A stereo camera looks out through each end cover of a warehouse robot and has to hang from the frame's top plate. The camera weighs 90 g and is fixed from behind by two M4 screws 45 mm apart, level with its lenses, 44 mm below the plate. The lenses reach 40 mm ahead of the camera's back and pass through holes in the cover with as little as 0.4 mm of play all round, so the camera must not shift. Below the plate 70 mm of height is free, and behind the camera's back 35 mm. Joints in the floor shake it; allow 10 N. That makes 400 a year.

The camera weighs next to nothing, so stiffness matters more than strength. An angle of 2 mm S235, 70 mm wide, bends 0.03 mm under 10 N at the screws: 10 x 44³ / (3 x 210,000 x 46.7). That is fore and aft, along the lenses. The tilt that comes with it, 1.5 x 0.03 / 44 = 0.001, lifts or drops their tips, 40 mm ahead of the bracket, by 0.04 mm. That is far inside their play.

The long leg hangs down 58 mm and ends 14 mm below the screws. The short leg runs 22 mm back under the top plate and gives the weld its length. The two 4.5 mm holes leave a little play to centre the lenses before the screws are tightened.

The shape needs one laser cut and one bend, with no threads, as the camera has its own. The bracket is welded to the top plate and powder-coated with it.

CAD program (CadQuery, mm):

```python
"""Camera bracket, drawn lying on the face that the camera is screwed to: y runs down from the top plate's underside, z to the rear.
EYE_Z and TOP_Z are the heights of the lenses and of that underside above the floor."""

import cadquery as cq

EYE_Z = 263
TOP_Z = 307
CAMERA_BRACKET_T = 2
CAMERA_HOLES = 45
CLEAR = {3: 3.4, 4: 4.5, 5: 5.5, 6: 6.6, 8: 9}  # clearance holes
SIDES = (1, -1)  # left, right


def angle(plane, length, height, t):
    """The section of a bent L, its corner on the origin."""
    return (
        plane.moveTo(2 * t, 0)
        .lineTo(length, 0)
        .lineTo(length, t)
        .lineTo(2 * t, t)
        .tangentArcPoint((t, 2 * t), relative=False)
        .lineTo(t, height)
        .lineTo(0, height)
        .lineTo(0, 2 * t)
        .tangentArcPoint((2 * t, 0), relative=False)
        .close()
    )


drop = TOP_Z - EYE_Z
bracket = (
    angle(cq.Workplane("YZ").workplane(offset=-35), drop + 14, 22, CAMERA_BRACKET_T)
    .extrude(70)
    .copyWorkplane(cq.Workplane("XY", origin=(0, drop, CAMERA_BRACKET_T)))
    .pushPoints([(i * CAMERA_HOLES / 2, 0) for i in SIDES])
    .hole(CLEAR[4])
)

result = bracket
```
